A drone's arm is a 30 mm aluminium tube, held at two places between a lower and an upper plate. I need the upper half of that clamp.

Take the tube's axis as datum. The upper plate's underside is 19 mm above it. The lower half of the clamp ends 0.5 mm below it. M3 bolts come up through the lower half, 19 mm to either side of the axis, and end 8.5 mm above it. M3 screws come down through the upper plate on the same two lines and end 13 mm above the axis.

In flight the tube pushes up on the outer cap with 435 N. The tube must not turn or slide. On the plate there is room for 49 mm across the tube and 12 mm along it.

Yearly need: 2,400.

The cap has to pinch the tube, join the two plates and take 435 N upward. It is a 46 x 18.5 x 10 mm block of 6061-T6, profiled from flat bar on the mill, with half of a 30 mm bore in it.

Its lower face stops 0.5 mm above the axis. That leaves 1 mm to the lower half, so the halves close on the tube and not on each other. Over the tube 4 mm of metal remains, backed by the plate.

On each line, bolt and screw share one 2.5 mm through hole, tapped M3 from each end: 9.5 mm deep from below for the 8 mm of bolt, and 7.5 mm from above for the 6 mm of screw. The 46 mm width leaves 2.5 mm of wall on both sides of each thread.

The part in FreeCAD (millimetres):

```python
"""Clamp cap. The upper half, tapped from below for the clamp bolts and from above for the upper plate's screws."""

import FreeCAD as App
import Part
from FreeCAD import Vector

M3 = 3
PLATE_GAP = 38
CLAMP_W, CLAMP_T, CLAMP_GAP, CLAMP_BOLTS = 46, 10, 1, 38
CLAMP_THREADS = (9.5, 7.5)  # in the cap, from below and from above
POST_BORE = 2.5
TUBE_D = 30

CLAMP_H = (PLATE_GAP - CLAMP_GAP) / 2
CLAMP_SCREWS = [s * CLAMP_BOLTS / 2 for s in (1, -1)]


def clamp_half():
    """The tube's axis is Z, and the plate lies on +Y. The halves stay a gap apart, so that their screws pinch the tube."""
    half = Part.makeBox(CLAMP_W, CLAMP_H, CLAMP_T, Vector(-CLAMP_W / 2, CLAMP_GAP / 2, -CLAMP_T / 2))
    tube = Part.makeCylinder(TUBE_D / 2, CLAMP_T + 2, Vector(0, 0, -CLAMP_T / 2 - 1))
    return half.cut(tube)


cap = clamp_half()
for x in CLAMP_SCREWS:
    cap = cap.cut(Part.makeCylinder(POST_BORE / 2, PLATE_GAP / 2 + 1, Vector(x, 0, 0), Vector(0, 1, 0)))
for y, out, depth in zip((CLAMP_GAP / 2, PLATE_GAP / 2), (-1, 1), CLAMP_THREADS):
    for x in CLAMP_SCREWS:
        cap = cap.cut(Part.makeCylinder(M3 / 2, depth, Vector(x, y, 0), Vector(0, -out, 0)))

result = cap
Part.show(result)
```
